- Contact for one end of an AA cell in a toy's battery bay. One design serves both poles; two in each toy, 400,000 a year.
- Datum: the cell's axis, and the bay's end wall behind the contact.
- The cell, up to 14.5 mm in diameter, is pushed in from below against a spring at one end.
- End wall: upright down to 3 mm below the axis, then sloping away from the cell at 30°.
- Roof of the bay: 7.5 mm above the axis, 1.1 mm thick, with a 0.55 mm round in the corner. It may be pierced.
- At the plus pole, ribs leave 9.5 mm of width.
- At the minus pole a coil spring, 5.4 mm across, is soldered on.
- A thin stranded lead is soldered on above the roof.
- Current: 0.15 A, 0.53 A with the motor stalled.
- It must stay put through years of cell changes.

At half an ampere the resistance of the metal hardly matters, so cheap steel strip does, 0.4 mm thick. Nickel plating keeps the contact face clean and takes solder. At 400,000 a year it is stamped and bent in one tool.

The plate is 9 mm wide and about 9 high, which fits between the ribs and backs the whole spring. Its shoulders stop just under the round of the roof.

Below, a lip 5 mm wide bends back by 30° and lies on the slope of the wall for 4.4 mm. Without it, a cell pushed in from below would catch on the plate's lower edge.

A tag 2.5 mm wide goes up through the roof. Above the plastic its edges are staked out into ears of 0.45 mm a side, so the contact can't drop out and needs no screw or glue. The tag ends 4.5 mm above the roof's inner face. Near its end is a 1.2 mm hole: the lead is hooked through before soldering, so the solder doesn't carry the pull.

The model, in CadQuery:

```python
"""Cell terminal. Y runs up from the cell's axis; the cell lies on Z = 0, and the bay's end wall is at Z = CONTACT_T. Names in _Z are heights in the toy."""

import math
import cadquery as cq

CELL_Z = 35
BOX_WALL = 1.1
BOX_RIM_Z = 27.6
BAY_H = 14.9
BAY_R = 0.55
CONTACT_T = 0.4
CONTACT_W = 9
TAG = (2.5, 4.5)
TAG_EAR = 0.45
KNEE_Z, RAMP, LIP, LIP_BEND = 32, 30, (5, 4.4), 0.6  # the lip's width and length, and its inner radius
BAY_TOP = BOX_RIM_Z + BAY_H
LIP_ROOT = KNEE_Z - CELL_Z + LIP_BEND * math.tan(math.radians(RAMP / 2))  # where a lip's bend begins, from the cell's axis

top = BAY_TOP - CELL_Z
shoulder = top - BAY_R  # its shoulders stop at the roof's round
foot = LIP_ROOT + 0.8

plate = (
    cq.Workplane("XY", origin=(0, (shoulder + foot) / 2, 0))
    .rect(CONTACT_W, shoulder - foot)
    .extrude(CONTACT_T)
    .edges("|Z")
    .fillet(1)
)
neck = cq.Workplane("XY", origin=(0, LIP_ROOT / 2, 0)).rect(LIP[0], -LIP_ROOT).extrude(CONTACT_T)

# A tag goes through the roof of the bay, where its edges are staked out into ears.
half = TAG[0] / 2
tag = (
    cq.Workplane("XY", origin=(0, top, 0))
    .rect(TAG[0], 2 * TAG[1])
    .extrude(CONTACT_T)
    .edges("|Z")
    .fillet(0.5)
)
ears = (
    cq.Workplane("XY", origin=(0, top, 0))
    .polyline([(-half - TAG_EAR, BOX_WALL), (half + TAG_EAR, BOX_WALL), (half, BOX_WALL + 1), (-half, BOX_WALL + 1)])
    .close()
    .extrude(CONTACT_T)
)
# the lead is hooked through before it is soldered
lead_hole = cq.Workplane("XY", origin=(0, top + TAG[1] - 1.3, 0)).circle(0.6).extrude(CONTACT_T)


def on_bend(radius, angle):
    """A point of the lip's bend, seen from the side, from the bend's centre."""
    a = math.radians(angle)
    return (-radius * math.sin(a), -radius * math.cos(a))


outer = LIP_BEND + CONTACT_T
lip = (
    cq.Workplane("YZ", origin=(-LIP[0] / 2, LIP_ROOT, outer))
    .moveTo(0, -outer)
    .threePointArc(on_bend(outer, RAMP / 2), on_bend(outer, RAMP))
    .polarLine(LIP[1], 180 - RAMP)
    .polarLine(CONTACT_T, 90 - RAMP)
    .polarLine(LIP[1], -RAMP)
    .threePointArc(on_bend(LIP_BEND, RAMP / 2), (0, -LIP_BEND))
    .close()
    .extrude(LIP[0])
)

result = plate.union(neck).union(tag).union(ears).cut(lead_hole).union(lip)
```
